Background: a low sheet-metal cover protects the circuit board at the rear of a small positioning stage. This wall closes the cover's open end and holds the cable. Dimensions in mm: x from the centreline, heights from the base, depth forward from the cover's rear edge.
- Cover: 47.6 wide inside, 26.3 high inside, with bends of 1.2 inner radius. Its M2.5 screws enter both sides at height 12.2, depth 5.
- Base: holes for M3 screws from below at x = ±13, depth 4.5.
- Cable gland: M12 × 1.5, thread 9 long, centred at height 15. It takes the tugs on the cable.
- The circuit board's edge is at depth 9.5.
- The wall stays in view; indoor use near water.
- Yearly need: 150.

The gland decides the thickness. At 9 mm the wall gives its M12 × 1.5 thread six full turns without a nut inside, and still clears the board by 0.5 mm. It is milled from 6061-T6 and anodised.

The outline fills the cover: 47.6 mm wide at the screws, so the cover's sides lie flat against it, and 25.9 mm high, 0.4 mm under the cover's top. Above 16 mm each side draws back, to 0.5 mm at the top, and the upper corners are rounded to 1.2 mm, so the cover's bends do not ride on the wall.

Two M3 threads in the underside hold it to the base. An M2.5 thread in each edge takes the cover. The side holes end before they reach the foot threads.

CAD program (build123d, mm):

```python
"""End wall.

y runs rearwards from the wall's inner face, so the brief's depth is 9 - y. REAR_COVER_Y and WALL_SCREW_Y are counted from the stage's front end.
"""

from build123d import *

PITCH = {2: 0.4, 2.5: 0.45, 3: 0.5, 4: 0.7, 5: 0.8, 6: 1.0}
TAP_DEPTH = 7
SIDE_TAP_DEPTH = 6.5
SHEET_T, SHEET_R = 1.2, 1.2
COVER_W = 50
INNER_W = COVER_W - 2 * SHEET_T
REAR_COVER_Y = 323
SIDE_SCREW_H = 12.2
WALL_SCREW_Y = 318
WALL_H = 25.9
WALL_KNEE, WALL_EASE = 16, 0.5  # above the screws the wall's sides draw back from the cover's bends
END_WALL_T, END_WALL_SCREWS = 9, (-13, 13)
END_WALL_Y = REAR_COVER_Y - END_WALL_T
GLAND_H = 15
GLAND_THREAD = 12
DOWN = (0, 0, -1)
AFT = (0, 1, 0)
NEAR = (1, 0, 0)
FAR = (-1, 0, 0)
SUNK = (Align.CENTER, Align.CENTER, Align.MAX)


def facing(way, points):
    """Places on a face that looks that way."""
    return [Location(Plane(origin=p, x_dir=(0, 1, 0) if way[0] else (1, 0, 0), z_dir=way)) for p in points]


def across(y):
    """The sketch plane (x, height) at y."""
    return Plane.XZ.offset(-y)


def drill(places, d, depth):
    with Locations(*places):
        Cylinder(d / 2, depth, align=SUNK, mode=Mode.SUBTRACT)


def tap(places, d, depth=TAP_DEPTH):
    """A blind thread, drilled three pitches deeper."""
    drill(places, d, depth)
    drill(places, d - PITCH[d], depth + 3 * PITCH[d])


def outline(corners):
    """A face through corners (x, y) or (x, y, radius)."""
    with BuildSketch() as sketch:
        with BuildLine():
            Polyline(*[c[:2] for c in corners], close=True)
        make_face()
        for x, y, radius in (c for c in corners if len(c) == 3):
            fillet(sketch.vertices().sort_by_distance((x, y, 0))[0], radius)
    return sketch.sketch


def mirrored(half):
    """The corners of a symmetric outline, from those of one half."""
    return half + [(-c[0], *c[1:]) for c in reversed(half)]


def side_holes(y):
    """Where the covers' screws enter a wall."""
    return facing(NEAR, [(INNER_W / 2, y, SIDE_SCREW_H)]) + facing(FAR, [(-INNER_W / 2, y, SIDE_SCREW_H)])


END_WALL_OUTLINE = mirrored([(INNER_W / 2, 0), (INNER_W / 2, WALL_KNEE), (INNER_W / 2 - WALL_EASE, WALL_H, SHEET_R)])

with BuildPart() as part:
    extrude(across(0) * outline(END_WALL_OUTLINE), END_WALL_T, dir=AFT)
    drill(facing(AFT, [(0, END_WALL_T, GLAND_H)]), GLAND_THREAD, END_WALL_T)
    tap(facing(DOWN, [(x, END_WALL_T / 2, 0) for x in END_WALL_SCREWS]), 3)
    tap(side_holes(WALL_SCREW_Y - END_WALL_Y), 2.5, SIDE_TAP_DEPTH)

result = part.part
```
